A field rover's right side unit needs a backbone that joins its wheel linkage, two lift posts and an electronics box. Positions are from the middle of the carrier's top edge.

- Outer face, posts: 8 mm foot pins, one 82.5 mm to the rear and 20 down, one 82.5 to the front and 36 down.
- Outer face, wheel linkage: an M8 pivot screw 62 down, and an M6 lock screw 32 ahead of it at the same height. Both clamp the linkage flat against the carrier.
- Inner face: the box, 190 long, hangs with its back against the carrier. Four M4 screws enter its top from above, 73 and 89 mm either side of the middle and 12 mm from its back. A 16 mm heat plug in its back, 10 to the rear and 36.5 down, leads the computer's 4 W into this face through a pad.
- Load: 8 N m from the posts, bending the carrier sideways.
- Wet, muddy field use; 50 a year.
- No welding, which would pull the faces out of flat.

The carrier needs a flat upright face for the linkage and a ledge for the box. Aluminium angle has both, so I saw 192 mm of 5 mm thick 6063 and mill the rest away. Nothing is bent or welded.

The upright flange is 80 deep at the pivot and tapers to 32 at the rear end and 48 at the front, which still surrounds each post pin. At pivot height it is 120 wide, or 106 less the two holes. The sideways moment gives 8,000 / (106 x 25 / 6) = 18 MPa, so 5 mm is ample.

Of the top flange only two tabs remain, 31 long at the ends, reaching 20 past the inner face. Each takes two of the box's screws in 4.5 holes. The pin and pivot holes are 8.1 and the lock hole 6.1, close enough to place the parts while the clamped faces carry the load. A 96 x 15 slot between the posts takes out 19 g. Its lower edge is 26.5 down, 2 above the heat plug, so it can't grow downward there.

The model, in CadQuery:

```python
"""Right carrier. The origin is the middle of the top edge, on the outer face; x runs to the rear, y down and z inward.
CARRIER_TOP and the sizes named _Z are heights above the ground."""

import cadquery as cq

SIDES = (-1, 1)  # front end, rear end
CARRIER_T = 5
CARRIER_L = 192
CARRIER_H = 80
CARRIER_TOP = 230
TAB_W, TAB_REACH, TAB_HOLE_IN, TAB_HOLES = 31, 20, 12, (-89, -73, 73, 89)
CARRIER_SLOT_L, CARRIER_SLOT_W, CARRIER_SLOT_Z = 96, 15, 211
ROCKER_Z = 168
LOCK_R = 32
POST_PITCH = 165
REAR_PIN_Z = 210
FRONT_DROP = 16


def carrier_sizes(rear):
    """Outline, pin holes, pivot and lock hole of a carrier whose rear end lies toward rear * x; y runs down from its top."""
    at = lambda along, z: (rear * along, CARRIER_TOP - z)
    end, low = CARRIER_L / 2, CARRIER_TOP - CARRIER_H
    edge = [at(end, CARRIER_TOP), at(end, 198), at(66, 186), at(24, low), at(-48, low), at(-end, 182), at(-end, CARRIER_TOP)]
    return edge, [at(POST_PITCH / 2, REAR_PIN_Z), at(-POST_PITCH / 2, REAR_PIN_Z - FRONT_DROP)], at(0, ROCKER_Z), at(-LOCK_R, ROCKER_Z)


rear = 1

edge, pins, pivot, lock = carrier_sizes(rear)
plate = cq.Workplane("XY").polyline(edge).close().extrude(CARRIER_T)

tabs = (
    cq.Workplane("XY", origin=(0, 0, CARRIER_T))
    .pushPoints([(end * (CARRIER_L - TAB_W) / 2, 0) for end in SIDES])
    .box(TAB_W, CARRIER_T, TAB_REACH, centered=(True, False, False))
)
tab_holes = (
    cq.Workplane("XZ")
    .pushPoints([(x, CARRIER_T + TAB_HOLE_IN) for x in TAB_HOLES])
    .circle(4.5 / 2)
    .extrude(-CARRIER_T)
)
slot = (
    cq.Workplane("XY")
    .center(0, CARRIER_TOP - CARRIER_SLOT_Z)
    .slot2D(CARRIER_SLOT_L, CARRIER_SLOT_W)
    .extrude(CARRIER_T)
)
pin_holes = cq.Workplane("XY").pushPoints([*pins, pivot]).circle(8.1 / 2).extrude(CARRIER_T)
lock_hole = cq.Workplane("XY").pushPoints([lock]).circle(6.1 / 2).extrude(CARRIER_T)

result = plate.union(tabs).cut(tab_holes).cut(slot).cut(pin_holes).cut(lock_hole)
```
